Each plain wheel of a small tracked robot is a pair of these discs, 17 mm apart, with the track's guide horns running between them. The track's hinge pins pass round the wheel at a radius of 25.5 mm from its axis, and the knuckles that roll on the rim reach 1.5 mm inside that.

At its centre each disc holds a flanged ball bearing, 8 mm in diameter and 3 mm wide including a 9.2 × 0.6 mm flange on the outside. Three M3 spacers on an 18 mm circle join the pair, and both bearings must line up on one rigid axle. With the track jammed, the pair carries 73 N, about half on each disc. Four wheels a robot make 16,000 discs a year, for indoor use.

Sixteen thousand flat discs a year justify a compound die. It blanks and pierces 2 mm 5052-H32 to a diameter of 48 mm, which puts the rim under the knuckles.

Stamping alone does not give a bearing fit, so the centre hole is reamed to 7.99 mm for a light press and chamfered 0.3 mm to start the bearing. The seat stays masked during anodising. It is 1.7 mm long, so half the load presses it with 37 / (8 × 1.7) = 2.7 MPa.

The screw holes are 3.4 mm, not a close fit. Each disc can shift 0.2 mm, so the axle lines up the two bearings before the screws are tightened. Three windows between radii of 11 and 19 mm save weight and leave three spokes and a 5 mm rim. One spoke has a 3 mm locating hole.

CAD program (FreeCAD, mm):

```python
"""Wheel disc. The bearing goes in from the top. The screws have room, so that the axle lines up a wheel's two discs."""

import math
import FreeCAD as App
import Part
from FreeCAD import Vector

M3_CLEAR = 3.4
DISC_T, WHEEL_D = 2, 48
WHEEL_PCD = 18
WHEEL_WINDOW = (11, 19, 70)
SPOKES, WINDOW_CORNER, LOCATING_HOLE, LOCATING_AT = 3, 1.2, 3, 18.5
BEARING_D = 8
SEAT_D = BEARING_D - 0.01  # N7 seat for the MF84ZZ
CHAMFER = 0.3


def polar(radius, degrees):
    angle = math.radians(degrees)
    return Vector(radius * math.cos(angle), radius * math.sin(angle), 0)


def sector(inner, outer, degrees):
    """A piece of a ring, about +x."""
    half = degrees / 2
    ring = Part.Wire([
        Part.Arc(polar(outer, -half), polar(outer, 0), polar(outer, half)).toShape(),
        Part.LineSegment(polar(outer, half), polar(inner, half)).toShape(),
        Part.Arc(polar(inner, half), polar(inner, 0), polar(inner, -half)).toShape(),
        Part.LineSegment(polar(inner, -half), polar(outer, -half)).toShape(),
    ])
    return Part.Face(ring).extrude(Vector(0, 0, DISC_T))


def disc_openings(pcd, screw_hole, window):
    """Three screw holes on the spokes, three windows between them, and the locating hole on the first spoke."""
    one = sector(*window)
    corners = [e for e in one.Edges if e.BoundBox.ZLength > DISC_T / 2]
    one = one.makeFillet(WINDOW_CORNER, corners)
    openings = []
    for i in range(SPOKES):
        angle = i * 360 / SPOKES
        openings.append(one.rotated(Vector(0, 0, 0), Vector(0, 0, 1), angle + 180 / SPOKES))
        openings.append(Part.makeCylinder(screw_hole / 2, DISC_T, polar(pcd / 2, angle)))
    openings.append(Part.makeCylinder(LOCATING_HOLE / 2, DISC_T, Vector(LOCATING_AT, 0, 0)))
    return openings


openings = disc_openings(WHEEL_PCD, M3_CLEAR, WHEEL_WINDOW)
disc = Part.makeCylinder(WHEEL_D / 2, DISC_T)
for opening in openings:
    disc = disc.cut(opening)
disc = disc.cut(Part.makeCylinder(SEAT_D / 2, DISC_T))
disc = disc.cut(Part.makeCone(SEAT_D / 2, SEAT_D / 2 + CHAMFER, CHAMFER, Vector(0, 0, DISC_T - CHAMFER)))

result = disc
Part.show(result)
```
